Between a spacecraft's white radiator panels and its tank fairings a strip of hull is left bare. Design the panel that covers it, spreads heat along the hull skin and radiates it. The skin is a painted aluminium cylinder of 1,870 mm outside radius, and the band is 430 mm high. About 250 mm of width is free between the fairing's edge and the next radiator, which is 6 mm thick; the two should finish level. The panel is bonded on with heat-conducting resin. It sees vacuum, sun and shade, and up to 16 m/s² along the hull. Eight are needed a year.

Eight a year calls for no tooling, so this is 5052-H32 sheet, cut by laser and rolled to the hull's 1,870 mm radius. Its outer face is then painted, since bare aluminium gives off only about a tenth of the heat that paint does. At 6 mm it finishes level with the radiator. It is about 194 mm wide and 424 high, which leaves roughly 26 to 32 mm at the sides and 3 at top and bottom.

A full panel would weigh 1.3 kg. Three slots, 28 mm wide and 384 long, take out 0.5 kg, and the painted skin still radiates through them. The bars between and beside the slots are as wide as the slots, and a 20 mm border ties them together at both ends. At 16 m/s² the remaining 0.8 kg pulls on the bond with only 13 N. Panel and hull are both aluminium, so they grow alike.

CAD program (FreeCAD, mm):

```python
"""Narrow grille."""

import math
import FreeCAD as App
import Part
from FreeCAD import Vector

RADIATOR_Z = 5140
BATTERY_Z = 5570
HULL_R = 1867
SKIN_T = 3
SKIN_R = HULL_R + SKIN_T
RADIATOR_T = 6
GRILLE_PITCH = 1.7


def at_bearing(r, a, z=0):
    """A point in the frame of a piece that is centred on its own +x."""
    return Vector(r * math.cos(math.radians(a)), r * math.sin(math.radians(a)), z)


def hoop(r, thickness, height, angle, a=0, low=0):
    """A curved plate about z, centred on bearing a."""
    start, end = a - angle / 2, a + angle / 2
    outer = r + thickness
    wire = Part.Wire([
        Part.Arc(at_bearing(outer, start, low), at_bearing(outer, a, low), at_bearing(outer, end, low)).toShape(),
        Part.LineSegment(at_bearing(outer, end, low), at_bearing(r, end, low)).toShape(),
        Part.Arc(at_bearing(r, end, low), at_bearing(r, a, low), at_bearing(r, start, low)).toShape(),
        Part.LineSegment(at_bearing(r, start, low), at_bearing(outer, start, low)).toShape(),
    ])
    return Part.Face(wire).extrude(Vector(0, 0, height))


def window(r, a, arc, low, high):
    return hoop(r - 20, 50, high - low, arc, a, low)


slots = 3

height = BATTERY_Z - RADIATOR_Z - 6
part = hoop(SKIN_R, RADIATOR_T, height, (slots + 0.5) * GRILLE_PITCH)
for k in range(slots):
    part = part.cut(window(SKIN_R, (k - (slots - 1) / 2) * GRILLE_PITCH, GRILLE_PITCH / 2, 20, height - 20))

result = part
Part.show(result)
```
